Inside a display robot's forearm, a plate holds the gearmotor that bends the elbow. Distances run from the elbow's axis toward the hand. A clutch of 20 mm radius turns on that axis. The forearm tube, 50 × 50 × 2 mm, starts at 68 mm, behind a 4 mm wall whose opening is 42 mm high; plate and motor slide in through it and must come out again.

The crank's axis is at 42 mm. Its shaft needs a flanged bearing, 8 × 19 × 6. The motor has M4 threads at 29 and 77 mm, 15 mm above and below the middle. The crank, 10 mm thick, turns 2 mm off the plate and takes up to 650 N along the forearm. A 24 × 8 × 8 mm switch on two M3 screws, 14 mm apart, watches the crank's tip, which passes 19.5 mm from its axis, from 70° above the forearm's line. Twelve a year.

The crank sits in the open elbow, but only the tube offers a firm hold. So the plate lies flat on the tube's inner wall, held by four M4 screws from outside at 92 and 160 mm, and reaches out to the crank like a tongue.

It is 41 mm wide, to pass the 42 mm opening, and starts 23 mm from the elbow's axis, 3 mm clear of the clutch. An ear on the upper side carries the switch 1 mm from the crank's tip. The ear ends before the 4 mm wall, so it needn't pass the opening.

The steel is 6 mm S355, cut by laser and blackened. The crank's force acts 10 mm from the plate's middle: 650 N gives 6.5 N m, or about 45 MPa across the motor's counterbores.

The reamed bearing seat alone locates the shaft. The motor's holes are 4.8 mm, so it floats until tightened, and its screw heads sink 2.5 mm deep, out of the crank's way.

The model, in OpenSCAD:

```openscad
// Elbow motor plate.

$fn = 96;
eps = 0.01;

// a coarse clearance hole, and the flat counterbore for a button head: across, deep
float_hole = 4.8;
float_bore = 8.5;
float_deep = 2.5;
bearing = 19;  // F698, across
reamed_fit = 0.01;  // a bearing's seat in a steel plate is so much smaller, which an undersize reamer makes (K7)

motor_holes_x = [13, -35];
motor_holes_y = 15;

crank = 12;
centres = 42;
turn = 180;
plate = 6;
home = -70;
home_shift = -2;

lever_tip = 7.5;
switch = [24, 8];
switch_holes = 14;
switch_gap = 1;

start = 23;
end = 168;
half = 20.5;
motor_plate_screws = [for (x = [92, 160], y = [-12, 12]) [x, y]];

hand = -1;
switch_offset = crank + lever_tip + switch_gap + switch[1] / 2;
crank_seat = bearing - reamed_fit;

module rounded_rectangle(size, r) {
    offset(r) offset(delta = -r) square(size);
}

// Goes down from the top of the plate.
module hole(d, depth) {
    translate([0, 0, plate - depth]) cylinder(d = d, h = depth + eps);
}

module through_hole(d) {
    hole(d, plate + eps);
}

module motor_screws() {
    translate([centres, 0, 0])
        rotate([0, 0, turn])
            for (x = motor_holes_x, k = [-1, 1])
                translate([x, k * motor_holes_y, 0]) children();
}

// Its y axis points at the crank.
module switch_place() {
    translate([centres, 0, 0])
        rotate([0, 0, hand * home])
            translate([switch_offset, hand * home_shift, 0])
                rotate([0, 0, 90]) children();
}

// Carries the plate on under its home switch.
module switch_ear() {
    switch_place()
        translate([-switch[0] / 2, -switch[1] / 2])
            rounded_rectangle([switch[0], switch_offset], 2);
}

// The holes that a plate needs for its gearmotor, its crank's bearing and its home switch.
module motor_holes() {
    // the bearing alone locates the gearmotor, which floats on its screws until they are tight
    translate([centres, 0, 0]) through_hole(crank_seat);
    motor_screws() {
        through_hole(float_hole);
        hole(float_bore, float_deep);
    }
    switch_place()
        for (k = [-1, 1])
            translate([k * switch_holes / 2, 0, 0]) through_hole(3);
}

difference() {
    linear_extrude(plate) {
        translate([start, -half]) rounded_rectangle([end - start, 2 * half], 2);
        switch_ear();
    }
    motor_holes();
    for (p = motor_plate_screws)
        translate(p) through_hole(4);  // tapped M4
}
```
